- Closes the cover of an oil-filled tank around a turning 21.92 mm shaft, and holds the handwheel at five positions 60° apart.
- Datum: the cover's seat, with angles from the middle position.
- Cover: 40.5 mm hole; blind M8 on a 100 mm circle at 35, 135, 225 and 315°, for cap screws 20 long.
- Shaft: seals in the bore with two 2.5 mm O-rings in 18 mm grooves, at 17 and 29 mm. Below the gland, a wave washer presses a 22 × 30 × 1 mm shim against the spigot's end with 40 N, which earths shaft and wheel to the gland.
- Wheel: underside at 36 mm, on a 1 mm shim. Its 10 mm locking pin, 38 mm out, drops to 11 mm and lifts to 21 mm. A 6 mm stop pin, 19 mm out on the opposite side, reaches down to 30 mm and must stop the wheel at ±122°. The lock must also drop in there.
- A 1.5 mm dial lies on top, held by two M6 at ±155°, 38 mm out.
- Loads: 947 N at the lock, 1,895 N at the stop.
- Outdoors; tight at 1 bar; earthed through its screws. 300 a year.

Nearly everything here is round about one axis, so the gland is turned from 6061-T6 and then milled. Hard anodising protects it from rain and wear; the earth faces, which are the four cover screws' seats and the spigot's end, stay bare.

A 40 mm spigot centres it in the cover. A groove 3 mm deep squeezes a 4 mm O-ring by 25%, and every through hole except the shaft's bore lies outside this ring. The bore's mouth is tapered to lead in O-rings on the shaft.

The 120 mm flange is 17.5 mm thick, so the lock enters 6.5 mm of metal: 947 / (10 × 6.5) = 15 MPa. Its holes are 10.5 mm, and the end ones run on 2.5° so that the lock drops in against a stop. An arc groove in the 50 mm neck takes the stop pin, with 1,895 / (6 × 5) = 63 MPa at its ends.

Index holes open into drains under the flange, and three notches empty the groove. Screw seats at 11 mm sink the heads flush with the dial.

The part in build123d (millimetres):

```python
"""Gland. z = 0 lies on the tank cover."""

import math
from build123d import *

TAPS = 5
STEP = 60
SWING = STEP * (TAPS - 1) / 2
STOP_TURN = SWING + 2  # the stops lie just past the end taps
CLEAR = {5: 5.5, 6: 6.6, 8: 9, 12: 13.5}  # clearance holes, ISO 273
CORE = {5: 4.2, 6: 5, 8: 6.8}  # tap drills
SHAFT_BORE = 22
FLANGE_D = 120
FLANGE_T = 17.5
NECK_D = 50
NECK_H = 35
GLAND_SPIGOT_D, GLAND_SPIGOT_L = 40, 12  # for a 40.5 hole in the cover
COVER_PCD, COVER_ANGLES = 100, (35, 135, 225, 315)  # M8 from above into a pad on the cover; one is out of step, so that the head fits one way
COVER_SEAT_D, COVER_SEAT_Z = 14, 11  # the screws' heads lie flush with the index plate
FACE_GROOVE_D = 46
FACE_GROOVE_W = 5.4
FACE_GROOVE_DEPTH = 3
STOP_R = 19
STOP_D = 6
STOP_GROOVE_W = 6.4
STOP_GROOVE_DEPTH = 6
STOP_ARC = STOP_TURN - math.degrees((STOP_GROOVE_W - STOP_D) / 2 / STOP_R)
INDEX_R = 38
INDEX_D = 10.5
INDEX_SCREW_DEPTH = 12
INDEX_END = STOP_TURN + 0.5  # the end holes run on past the stops, so that the lock drops in there
DRAIN_W, DRAIN_H, STOP_DRAIN_W, STOP_DRAIN_ANGLES = 8, 3, 5, (120, 180, 240)  # rain runs out of index holes and stop groove
INDEX_ANGLES, INDEX_SCREW_ANGLES = [k * STEP - SWING for k in range(TAPS)], (-155, 155)
ON_FLOOR = (Align.CENTER, Align.CENTER, Align.MIN)


def polar(radius, angle):
    return radius * math.cos(math.radians(angle)), radius * math.sin(math.radians(angle))


def point_of(d):
    """Length of a 118 degree drill's point."""
    return d / 2 / math.tan(math.radians(59))


def turned(outline):
    """A solid about Z from its half section, as (diameter, z)."""
    with BuildPart() as body:
        with BuildSketch(Plane.XZ):
            Polygon(*[(d / 2, z) for d, z in outline], align=None)
        revolve(axis=Axis.Z)
    return body.part


def drilled(d, depth, thread=None):
    """The room of a blind hole that runs down from z = 0; a thread stops short of the bottom."""
    mouth = [(d, 0)] if thread is None else [(thread, 0), (thread, 1.5 - depth), (d, 1.5 - depth)]
    return turned([(0, 0), *mouth, (d, -depth), (0, -depth - point_of(d))])


def tapped(m, depth):
    return drilled(CORE[m], depth, m)


def tube(outside, bore, length):
    with BuildPart() as ring:
        Cylinder(outside / 2, length, align=ON_FLOOR)
        Hole(bore / 2)
    return ring.part


GLAND_ABOVE = [(NECK_D - 2, NECK_H), (NECK_D, NECK_H - 1), (NECK_D, FLANGE_T), (FLANGE_D - 1, FLANGE_T), (FLANGE_D, FLANGE_T - 0.5)]
GLAND_BELOW = [(GLAND_SPIGOT_D - 2, -GLAND_SPIGOT_L), (GLAND_SPIGOT_D, 1 - GLAND_SPIGOT_L), (GLAND_SPIGOT_D, 0), (FLANGE_D - 2, 0), (FLANGE_D, 1)]
GLAND_MOUTH = [(SHAFT_BORE + 1.6, -GLAND_SPIGOT_L), (SHAFT_BORE, 2.5 - GLAND_SPIGOT_L)]  # leads the O-rings in
COVER_BOLTS = [polar(COVER_PCD / 2, a) for a in COVER_ANGLES]
END_ARCS = [Edge.make_circle(INDEX_R, start_angle=a, end_angle=b) for a, b in ((-INDEX_END, -SWING), (SWING, INDEX_END))]


def index_holes(d):
    with BuildSketch() as holes:
        with Locations(*[polar(INDEX_R, a) for a in INDEX_ANGLES[1:-1]]):
            Circle(d / 2)
        for arc in END_ARCS:
            SlotArc(arc, d)
    return holes.sketch


with BuildPart() as gland:
    add(turned([(SHAFT_BORE, NECK_H), *GLAND_ABOVE, *GLAND_BELOW[::-1], *GLAND_MOUTH]))
    add(tube(FACE_GROOVE_D + 2 * FACE_GROOVE_W, FACE_GROOVE_D, FACE_GROOVE_DEPTH), mode=Mode.SUBTRACT)
    with Locations(*[(*p, FLANGE_T) for p in COVER_BOLTS]):
        CounterBoreHole(CLEAR[8] / 2, COVER_SEAT_D / 2, FLANGE_T - COVER_SEAT_Z)
    extrude(index_holes(INDEX_D), FLANGE_T, dir=(0, 0, 1), mode=Mode.SUBTRACT)
    with BuildSketch():
        with PolarLocations(FLANGE_D / 2, TAPS, -SWING, TAPS * STEP):
            SlotCenterToCenter(FLANGE_D - 2 * INDEX_R, DRAIN_W)
    extrude(amount=DRAIN_H, mode=Mode.SUBTRACT)
    with Locations(*[(*polar(INDEX_R, a), FLANGE_T) for a in INDEX_SCREW_ANGLES]):
        add(tapped(6, INDEX_SCREW_DEPTH), mode=Mode.SUBTRACT)
    with BuildSketch(Plane.XY.offset(NECK_H)):
        SlotArc(Edge.make_circle(STOP_R, start_angle=180 - STOP_ARC, end_angle=180 + STOP_ARC), STOP_GROOVE_W)
        with Locations(*[Rot(Z=a) * Pos(X=STOP_R) for a in STOP_DRAIN_ANGLES]):
            Rectangle(NECK_D / 2, STOP_DRAIN_W, align=(Align.MIN, Align.CENTER))
    extrude(amount=-STOP_GROOVE_DEPTH, mode=Mode.SUBTRACT)

result = gland.part
```
